Two 6 mm steel plates carry all the shafts of a breaker mechanism between them. Their inner faces must stay 70 mm apart and parallel, or the bearings bind. Three identical spacers help to hold them.

At each place both plates have a 9 mm hole for an M8 screw. The front one is counterbored 3 mm deep and takes a low-head screw 16 mm long; the rear one takes a screw 20 mm long under a full 6 mm of plate. The screws come from outside, and the plates are taken apart for service.

The worst side load comes from a latch that only the front plate holds. When it stops a shaft that runs in both plates, about 0.8 kN crosses between them, an estimate still to be tested. Assume that one spacer takes it alone. At the tightest place another screw's washer comes within 8.4 mm of the axis. The mechanism works indoors. With 2,000 mechanisms a year we need 6,000.

The length is what matters: 70 mm between two faces that are square to the axis. The rest is plain round bar, turned and faced. Free-cutting 11SMnPb30 suits that at 6,000 a year, and zinc plating keeps it from rusting.

At 16 mm the pillar clears the neighbouring washer by 0.4 mm and still leaves a broad ring of contact round the plates' 9 mm holes. That gap holds only with everything centred: an M8 screw has 0.5 mm of play all round in a 9 mm hole, which can close it. At that place, push the pillar away from the washer before its screws are tightened. The gap is then 0.9 mm, and the washer can stray by 0.7 mm at most.

If one pillar takes the 0.8 kN alone, it bends between the plates with 800 × 35 = 28,000 N mm at each end. Where the M8 thread hollows it, that gives 28,000 / 377 = 74 MPa.

Both ends are tapped M8, 17 mm deep. The front screw enters by 13 mm and the rear one by 14 mm, so neither can run out of thread before its head clamps. With equal ends the pillar cannot be fitted the wrong way round.

The part in build123d (millimetres):

```python
"""Pillar."""

import math
from build123d import *

G14, G14_PITCH = 13.16, 1.337  # pipe thread G1/4
GAP = 70
THREADS = {3: (0.5, 2.5), 4: (0.7, 3.3), 5: (0.8, 4.2), 6: (1, 5), 8: (1.25, 6.8), 10: (1, 9), G14: (G14_PITCH, 11.8), 20: (1, 19)}  # pitch, tap drill
DRILL_POINT = 140
CUT = Mode.SUBTRACT


def profile(*points):
    """Half section (radius, z) to revolve."""
    with BuildSketch(Plane.XZ) as half:
        with BuildLine():
            Polyline(*points, close=True)
        make_face()
    return half.sketch


def stepped(start, *steps, bore=0, edge=0.5):
    """Half section of a turned piece: from z = start, (diameter, to z) for each step; both ends chamfered."""
    rise = math.copysign(edge, steps[-1][1] - start)
    points, z = [], start
    for d, end in steps:
        points += [(d / 2, z), (d / 2, end)]
        z = end
    if edge:
        points = [(points[0][0] - edge, start), (points[0][0], start + rise), *points[1:-1], (points[-1][0], z - rise), (points[-1][0] - edge, z)]
    return profile((bore / 2, start), *points, (bore / 2, z))


def tapped(d, face, depth, *places):
    """Blind thread from the face at that height, downward if depth is negative. The tap drill runs on for three pitches."""
    (pitch, core), up = THREADS[d], math.copysign(1, depth)
    floor = abs(depth) + 3 * pitch
    tip = floor + core / 2 / math.tan(math.radians(DRILL_POINT / 2))
    half = profile(*[(r, face + up * z) for r, z in ((0, 0), (d / 2 + 0.3, 0), (d / 2, 0.3), (d / 2, abs(depth)), (core / 2, abs(depth)), (core / 2, floor), (0, tip))])
    hole = revolve(half, Axis.Z, mode=Mode.PRIVATE)
    with Locations(*places or [(0, 0)]):
        add(hole, mode=CUT)


d = 16
thread = 8
depth = 17

with BuildPart() as post:
    revolve(stepped(0, (d, GAP)), Axis.Z)
    tapped(thread, 0, depth)
    tapped(thread, GAP, -depth)

result = post.part
```
